- Locates the battery on the floor plate of a mobile robot, so that it can't slide when the robot brakes or is struck. A separate strap holds it down.
- Battery: 7 kg, 160 mm (x) × 230 mm (y), lower edges rounded at 3 mm. It is lowered in from above by its handle.
- Datum: the battery's centre on the floor plate. The plate has M4 threads at x = ±93.5, y = ±60.
- Room: 206 mm in x, 238 mm in y.
- Load: 70 N sideways in any direction.
- Dry, inside the body; 20 a year.

The battery needs four low stops and a way to screw them down. One laser-cut blank of 2.28 mm steel, with a lip folded up on each side, does both. Zinc plating protects it.

The lips stand 162 and 232 mm apart inside, which gives the battery 1 mm all round to drop in. They are 60 mm wide at the ends and 76 mm at the sides, and rise 13.7 mm above the tray's floor. The inside bend radius of 2.28 mm stays within the battery's 3 mm edge, so it sits flat.

For the weakest lip I put 70 N at its tip: 70 × 13.7 = 960 N mm over 60 × 2.28² / 6 = 52 mm³, or 18 MPa.

The screws must clear the battery, so two ears reach out on each long side, 202 mm overall, with 4.5 mm holes. The blank is cut back 2.5 mm beside the side lips, so that they fold without tearing the ears.

The model, in CadQuery:

```python
"""Battery tray."""

import cadquery as cq

STEEL_T = 2.28
CLEAR = {3: 3.4, 4: 4.5, 5: 5.5, 6: 6.6, 8: 9}  # clearance holes
RELIEF = 2.5
BATTERY = (160, 230, 106)
BATTERY_ROOM = (BATTERY[0] + 2, BATTERY[1] + 2)
TRAY_L, TRAY_SCREWS = 202, (187, 120)
TRAY_LIPS, TRAY_LIP_H, TRAY_R = (60, 76), 16, 8  # lips at the battery's ends and sides


def bent_section(plane, inside, height, t):
    """Section of a sheet of thickness t with both ends bent up, at an inside radius of t."""
    inner = inside / 2
    outer = inner + t
    return (
        cq.Workplane(plane)
        .moveTo(0, 0)
        .lineTo(outer - 2 * t, 0)
        .tangentArcPoint((outer, 2 * t), relative=False)
        .lineTo(outer, height)
        .lineTo(inner, height)
        .lineTo(inner, 2 * t)
        .tangentArcPoint((inner - t, t), relative=False)
        .lineTo(0, t)
        .mirrorY()
    )


def tray_floor():
    """The flat of the battery tray, with two ears on each side."""
    waist = TRAY_LIPS[1] + 2 * RELIEF
    return (
        cq.Workplane("XY")
        .rect(TRAY_L, BATTERY_ROOM[1] - 4 * STEEL_T)
        .extrude(STEEL_T)
        .edges("|Z")
        .fillet(TRAY_R)
        .cut(cq.Workplane("XY").rect(TRAY_L, waist).extrude(STEEL_T))
        .union(cq.Workplane("XY").rect(BATTERY_ROOM[0] - 4 * STEEL_T, waist).extrude(STEEL_T))
        .cut(cq.Workplane("XY").rarray(*TRAY_SCREWS, 2, 2).circle(CLEAR[4] / 2).extrude(STEEL_T))
    )


tray = tray_floor()
for plane, inside, length in zip(("YZ", "XZ"), BATTERY_ROOM[::-1], TRAY_LIPS):
    lips = bent_section(plane, inside, TRAY_LIP_H, STEEL_T)
    tray = tray.union(lips.extrude(length / 2, both=True))

result = tray
```
